On the front of a home robot, a small amplifier hangs by the threaded bush of its volume control, and this piece has to hold that bush and hide the board. The datum is the middle of the front of a plastic stand, a hollow block 56 mm wide and 57 mm high whose rear flange begins 17.5 mm back; the bush, M7 and 6 mm long with a 2 mm nut, points forward on the datum's axis, and the control's face lies in the block's front plane. The block's upper and lower front edges have 2 mm chamfers, and the stand's foot, which runs below the block from x = -28 to 6 mm, leaves 1.8 mm free under it. Two pilot holes for ST2.9 screws enter the block's underside at x = 13 and 22 mm, 9.5 mm back; people turn the knob by hand, and the yearly need is five.

The front must resist a hand on the knob yet be thin enough for a 6 mm bush and its nut. Aluminium of 1.5 mm leaves 4.5 mm of thread for the 2 mm nut.

A U of sheet does the rest. Its front is 56 x 60 mm, and its two legs lie on the block's top and underside, 57 mm apart, so the block itself keeps the cover from turning. The legs are 17.2 mm long and stop 0.3 mm short of the flange. The sides are closed by the block.

The bush passes a 7.3 mm hole. Both screws go up through 3.2 mm holes in the lower leg, out of sight and well clear of the bend. Laser cutting and two bends of 1.5 mm inside radius need no special tool, and tumbling takes the sharp edges off where fingers reach.

The part in build123d (millimetres):

```python
"""Amplifier cover. The origin is the middle of its outer front, 1.5 mm ahead of the stand's front; y runs back and z up."""

from build123d import *

UP, DOWN, FRONT, BACK, LEFT, RIGHT = (Vector(v) for v in ((0, 0, 1), (0, 0, -1), (0, -1, 0), (0, 1, 0), (-1, 0, 0), (1, 0, 0)))
CUT = Mode.SUBTRACT
TAP_CLEAR = 3.2
AMP = (56, 22, 60)
AMP_T = 1.5
AMP_SCREWS, POT_D = [(13, 11), (22, 11)], 7


def posts(points, d, length, way=UP, mode=Mode.ADD):
    """Cylinders that start at the points and run along way."""
    with Locations(*[Plane(p, z_dir=way) for p in points]):
        Cylinder(d / 2, length, align=(Align.CENTER, Align.CENTER, Align.MIN), mode=mode)


def holes(points, d, depth, way=DOWN, lead_in=0.0):
    """Holes that start at the points and run along way."""
    posts(points, d, depth, way, CUT)
    if lead_in:
        with Locations(*[Plane(p, z_dir=way) for p in points]):
            Cone(d / 2 + lead_in, d / 2, lead_in, align=(Align.CENTER, Align.CENTER, Align.MIN), mode=CUT)


def channel(plane, inside, leg, t, radius, length):
    """Sheet bent to a U: the floor's inner face lies on the plane's x axis, and the legs rise to leg."""
    with BuildSketch(plane) as section:
        with Locations((0, -t)):
            RectangleRounded(inside + 2 * t, 3 * leg, radius + t, align=(Align.CENTER, Align.MIN))
        RectangleRounded(inside, 3 * leg, radius, align=(Align.CENTER, Align.MIN), mode=CUT)
        with Locations((0, leg)):
            Rectangle(2 * inside, 3 * leg, align=(Align.CENTER, Align.MIN), mode=CUT)
    extrude(section.sketch, amount=length / 2, both=True)


def at_z(points, z):
    return [(x, y, z) for x, y in points]


AMP_LEG = AMP[1] - AMP_T - 3.3

with BuildPart() as cover:
    channel(Plane((0, AMP_T, 0), x_dir=UP, z_dir=LEFT), AMP[2] - 2 * AMP_T, AMP_LEG, AMP_T, AMP_T, AMP[0])
    holes([(0, 0, 0)], POT_D + 0.3, AMP_T, BACK)
    holes(at_z(AMP_SCREWS, -AMP[2] / 2), TAP_CLEAR, AMP_T, UP)

result = cover.part
```
